- Closes the gears at the knuckle of a robot hand's digit against fingers, glove and dirt, and keeps the grease in.
- Datum: the knuckle's axis; y to the digit's back, z to its tip, in mm.
- The digit's shell begins at z 3.5. There it is 15.4 wide and its back is at y 22.6; the cap continues it.
- Inside are a gear bracket 10.2 wide, down to z -15.3, and a motor collar 12.5 wide, back to y 21.25 as far down as z -0.4 and bevelled below that, to y 20.35 at its foot, z -4.9. The bracket's flanks are solid near y 9, z -1.
- A moving cord lies within 1.6 of the middle plane.
- With the digit open, the fixed knuckle block has a round edge of radius 4.7 about the axis as far as y 0, then a flat at z -4.7 and a wall at y 3.6. The thumb's block stands turned 20 degrees further from the cap.
- A finger's cap turns with the digit inside a hood of radius 23.5, 16 wide, its inside edges rounded to 7. The thumb's cap turns between two flat cheeks 17.4 apart, open behind, where a fixed cowl comes within 23.5 of the axis in the middle plane.
- Handling loads only. 2,000 a year.

At 2,000 a year a simple mould pays, so the shape has to leave it in one direction. I draw the cap along the digit and give its walls 0.6 degrees of draft from the rim. PA6 is tough and stands grease.

The wall is 1.1 mm. The back is an arc of 18.5 mm radius, centred 4 mm behind the axis. That clears the motor collar by about 0.15 mm inside and stays within the hood outside. Edges of 6.5 mm radius let a glove slide over it.

The side toward the knuckle block is open. Its edge passes 4.3 mm below the axis and then runs down near y 4, so at least 0.3 mm remains to the block when the digit is open. On the thumb the gap is up to 7.5 mm even then. As the digit bends, the block leaves this side and bares the gears. On a finger the hood then keeps other fingers out. The thumb has no hood. Fully bent, it would leave nearly 12 mm open behind, between the cowl's lip and the cap, and a finger could reach the gears there. So I ask the designer of the thumb's guard, which has the two cheeks, to carry them back and join them with a cover. Its inside radius is 23.5 mm about the axis, like the hood's, and its wall 1 mm. It starts 2 mm past the cowl's lip and runs 11 mm round toward the thumb's tip. The cap stays within 22.7 mm of the axis there, so it clears the cover by 0.8 mm. With the thumb fully bent the cover still reaches past the cap's edge, 3.3 mm from it. The cover swings with the thumb round the outside of the cowl, at least 0.4 mm clear, so the cowl stays whole. The model below draws the cap alone, and the guard has no cover yet. Until it has one, a finger can reach the thumb's gears, so no thumb should be made without it. Neither hood nor cover is a seal: with the digit bent, dirt can still get in and grease out, so that need is missed. The gears need a stiff grease that clings to the teeth, cleaned off and renewed at each service. The cap can't close its open side, because the block and the motor's leads need the room, so the lead engineer must decide whether that service is enough.

A short 1.5 mm pin on each side holds the cap to the bracket. One pin right across would cut the cord's path. The pin holes lie across the draw, so they are drilled afterwards in a jig.

The part in build123d (millimetres):

```python
"""Gear cap."""

import math
from build123d import *

LUG_R = 3.5
CAP_PIN = (9, -1)
CAP_PIN_D = 1.5
BLOCK_W = 15.4
CAP_CENTRE, CAP_R, CAP_EDGE_R, CAP_WALL = (4, -1.3), 18.5, 6.5, 1.1
CAP_LOBE_R = 4.3
DRAFT = 0.6
X = Vector(1, 0, 0)
SIDE = Plane.YZ


def outline(points):
    """A face through (u, v) or (u, v, corner radius)."""
    if sum(a[0] * b[1] - a[1] * b[0] for a, b in zip(points, [*points[1:], points[0]])) < 0:
        points = points[::-1]
    with BuildSketch() as sketch:
        Polygon(*[p[:2] for p in points], align=None)
        for u, v, r in (p for p in points if len(p) == 3):
            fillet(sketch.vertices().sort_by_distance((u, v, 0))[0], r)
    return sketch.sketch


def slab(plane, face, depth, both=False):
    with BuildPart() as part:
        with BuildSketch(plane):
            add(face)
        extrude(amount=depth / 2 if both else depth, both=both, dir=plane.z_dir)
    return part.part


def spun(points):
    """A body of revolution about z through (radius, z)."""
    with BuildPart() as part:
        with BuildSketch(Plane.XZ):
            add(outline(points))
        revolve(axis=Axis.Z)
    return part.part


def tapered(sections):
    """A ruled body through (z, outline)."""
    return Solid.make_loft([Wire.make_polygon([(u, v, z) for u, v in points]) for z, points in sections], ruled=True)


def core(rows):
    return tapered([(z, [(-w, y0), (w, y0), (w, y1), (-w, y1)]) for z, w, y0, y1 in rows])


def hole(at, along, d, depth, **more):
    """A drilled hole, depth to its shoulder; more: tap, tap_depth, countersink, ream, flat."""
    return dict(at=Vector(at), along=Vector(along).normalized(), d=d, depth=depth, **more)


def drilled(holes):
    """What these holes take away."""
    cuts = []
    for h in holes:
        r, depth = h.get("ream", h["d"]) / 2, h["depth"]
        wall = [(r, depth), (0, depth + (0 if h.get("flat") else 0.6 * r))]
        if "tap" in h:
            wall = [(h["tap"] / 2, h["tap_depth"]), (r, h["tap_depth"]), *wall]
        mouth, sink = wall[0][0], h.get("countersink", 0) / 2
        top = [(0, -1), (sink, -1), (sink, 0), (mouth, sink - mouth)] if sink else [(0, 0), (mouth, 0)]
        cuts.append(Plane(h["at"], z_dir=h["along"]) * spun(top + wall))
    return cuts


def cap_body(wall=0):
    """The gear cap's outside, or the room in it, drafted away from the rim."""
    (y, z), r, slope = CAP_CENTRE, CAP_R - wall, math.tan(math.radians(DRAFT))
    top, half = LUG_R + 1 + wall, BLOCK_W / 2 - wall
    with BuildPart() as cap:
        add(core([(h, half - (LUG_R - h) * slope, -CAP_R, 2 * CAP_R) for h in (z - r - 1, top)]))
        profile = outline([(-2 * CAP_LOBE_R - wall, top), (-2 * CAP_LOBE_R - wall, z - r), (y + r * (1 - slope), z - r, r), (y + r + (top - z) * slope, top)])
        add(slab(SIDE, profile, 2 * BLOCK_W, both=True), mode=Mode.INTERSECT)
        rims = [e for e in cap.edges() if abs(e.center().X) > 1 and e.center().Z < top - 0.1 and e.center().Y > -2 * CAP_LOBE_R + 1]
        fillet(rims, CAP_EDGE_R - wall)
    return cap.part


def cap_side():
    with BuildSketch() as side:
        add(outline([(0, -CAP_LOBE_R), (CAP_CENTRE[0] - 0.1, -CAP_LOBE_R, 1), (CAP_CENTRE[0] + 0.2, -CAP_R - 3), (2 * CAP_R, -CAP_R - 3), (2 * CAP_R, LUG_R),
                     (-2.4, LUG_R), (-2.3, -3.6), (-1.2, -4.1)]))
    return side.sketch


CAP_HOLES = [hole((way * BLOCK_W / 2, *CAP_PIN), -way * X, CAP_PIN_D, 2) for way in (1, -1)]


def cap_outside():
    with BuildPart() as cap:
        add(cap_body())
        add(slab(SIDE, cap_side(), 2 * BLOCK_W, both=True), mode=Mode.INTERSECT)
    return cap.part


moulding = cap_outside() - cap_body(CAP_WALL)
holes = CAP_HOLES

with BuildPart() as part:
    add(moulding)
    add(drilled(holes), mode=Mode.SUBTRACT)

result = part.part
```
